- Seals the screwed lid of a washing and drying bowl.
- The bowl's rim is a flat steel ring, 914 mm outside, 860 inside and 8 thick. The lid is a flat 3 mm sheet of the same outside diameter.
- Twelve M6 bolts on an 886 mm circle, the first at 15°, hold the lid down. On the same circle the rim has three open M8 lifting threads, at 30°, 150° and 270°.
- The site's exhaust keeps the bowl at up to 500 Pa below the room. The air in the bowl has passed a HEPA filter, so a leak would draw unfiltered air onto clean carriers.
- Inside: water spray at up to 60 °C with surfactant. Heating blankets warm the lid to about 70 °C.
- The lid comes off only for service and must seal again.
- 30 a year, with no money for moulds.

Rim and lid are both flat, so a flat ring cut from sheet can seal them without a groove or a mould, but it takes 36 bolts instead of twelve.

It covers the rim's full width, 914 mm outside and 860 inside. That leaves about 10 mm of rubber on either side of each bolt hole, and no ledge on the rim where water could stand. Its 36 holes of 6.6 mm pass the M6 bolts, which keep the gasket in place. Between them it is whole, so it also covers the three lifting threads, and the bolts on either side press it there.

Twelve bolts would be π x 886 / 12 = 232 mm apart, which is too far for a 3 mm lid. To squeeze solid silicone of 50 Shore A (about 2.5 MPa) by a tenth, 0.2 mm, takes at least 0.25 MPa x 27 mm = 6.8 N per mm of rim. Between two bolts that load would bow a strip of the lid as wide as the rim by 6.8 x 232⁴ / (384 x 200,000 x 61) = 4.2 mm. The sheet inside the rim stiffens it, but not twentyfold. So the gasket would not be pressed midway between the bolts, where the lifting threads lie too, and unfiltered air could leak in.

The gasket therefore has 36 holes on the same circle, the first still at 15°. At 77 mm apart the same load bows the lid by only 0.05 mm, a quarter of the squeeze, and the lifting threads still lie between bolts. The designers of the lid and the rim are asked for the same 36 places, with 6.6 mm holes in the lid and M6 threads in the rim. That takes 24 more bolts.

Silicone stays elastic next to a lid at 70 °C, so the joint can be opened and closed again, and it withstands warm water and surfactant.

The model, in CadQuery:

```python
"""Lid gasket."""

import cadquery as cq

BOWL_R = 455
SHELL_T = 2
RIM_R = 430
GASKET_T = 2
LID_CIRCLE = 886
LID_SCREWS = 36  # 77 mm apart, so that the 3 mm lid presses the gasket between them too
CLEAR = {3: 3.4, 4: 4.5, 5: 5.5, 6: 6.6, 8: 9, 10: 11, 16: 17.5}  # ISO 273, by the screw's size

SHELL_D = 2 * (BOWL_R + SHELL_T)
bore = 2 * RIM_R
hole = CLEAR[6]

result = (
    cq.Workplane("XY")
    .circle(SHELL_D / 2)
    .circle(bore / 2)
    .polarArray(LID_CIRCLE / 2, 15, 360, LID_SCREWS)
    .circle(hole / 2)
    .extrude(GASKET_T)
)
```
